- Eight leads of 1.3 mm run from a swivelling connector down into a motor. The connector turns 135° either way. This part must hold the leads at the wall, so that they twist above it and not at their joints inside.
- Datum: axis of the wall's hole; z = 0 at the wall's outer face.
- Wall: 17 mm hole with a 19 mm seat, 1.5 deep, round its mouth. The wall is about 8.5 mm thick at the axis.
- Connector: a flat foot, screwed down onto z = 0, open in the middle to 17.6 mm.
- Pins above: seven of the leads come from a ring of 6.2 mm radius, one from 2.2 mm off the centre.
- It is threaded onto the leads on the bench, before the connector is mounted.
- About 110 °C inside.
- One a motor, 12,000 a year.

Silicone keeps its spring at 110 °C and is soft enough to grip thin leads without cutting them. It is pressed in a mould whose pins form the eight holes.

The rim is 19 mm across and 1.8 mm thick in a seat 1.5 mm deep. The connector's foot squeezes it by 0.3 mm and so keeps the grommet from turning. Below the rim, the body is 17.2 mm across in the 17 mm hole; it presses inward on the leads and stays put during assembly. A small chamfer starts it into the hole.

The holes match the leads at 1.3 mm. They follow the pins' pattern, drawn in toward the middle, with at least 1.5 mm of rubber between them and 3 mm outside them.

Under the 3.8 mm body each lead has a tapered sleeve, 3 mm long. It spreads the bend where the lead leaves the grommet. The whole is 6.8 mm long and ends inside the wall.

CAD program (CadQuery, mm):

```python
"""Signal lead grommet, as moulded. z = 0 is its top, 0.3 above the wall's outer face before the connector's foot squeezes the rim."""

import math
import cadquery as cq

LEAD_IN = 0.5
SIGNAL_HOLE = 17
SIGNAL_LEADS = dict.fromkeys((0, 1, 2, 4, 5, 7, 8, 9), 1.3)
LEAD_GROMMET_T, LEAD_GROMMET_OVER, LEAD_SLEEVE_L = 3.8, 0.2, 6.8
LEAD_SEAT_D = 19
LEAD_RIM_T = 1.8


def polar(radius, angle):
    return radius * math.cos(math.radians(angle)), radius * math.sin(math.radians(angle))


SIGNAL_PINS = [*(polar(6.2, 90 + 40 * k) for k in range(9)), *(polar(2.2, 90 + 120 * k) for k in range(3))]


def signal_hole(pin):
    return 0.7 * SIGNAL_PINS[pin][1], -0.8 * SIGNAL_PINS[pin][0]


r, rim_r = (SIGNAL_HOLE + LEAD_GROMMET_OVER) / 2, LEAD_SEAT_D / 2
grommet = (
    cq.Workplane("XZ")
    .polyline([(0, 0), (rim_r, 0), (rim_r, -LEAD_RIM_T), (r, -LEAD_RIM_T), (r, LEAD_IN - LEAD_GROMMET_T), (r - LEAD_IN, -LEAD_GROMMET_T), (0, -LEAD_GROMMET_T)])
    .close()
    .revolve(360, (0, 0, 0), (0, 1, 0))
)
for pin, d in SIGNAL_LEADS.items():  # a sleeve on each lead
    sleeve = cq.Solid.makeCone(
        d / 2 + 1,
        d / 2 + 0.7,
        LEAD_SLEEVE_L - LEAD_GROMMET_T,
        pnt=cq.Vector(*signal_hole(pin), -LEAD_GROMMET_T),
        dir=cq.Vector(0, 0, -1),
    )
    grommet = grommet.union(cq.Workplane(obj=sleeve))
for pin, d in SIGNAL_LEADS.items():
    grommet = grommet.cut(cq.Workplane("XY").center(*signal_hole(pin)).circle(d / 2).extrude(-LEAD_SLEEVE_L))

result = grommet
```
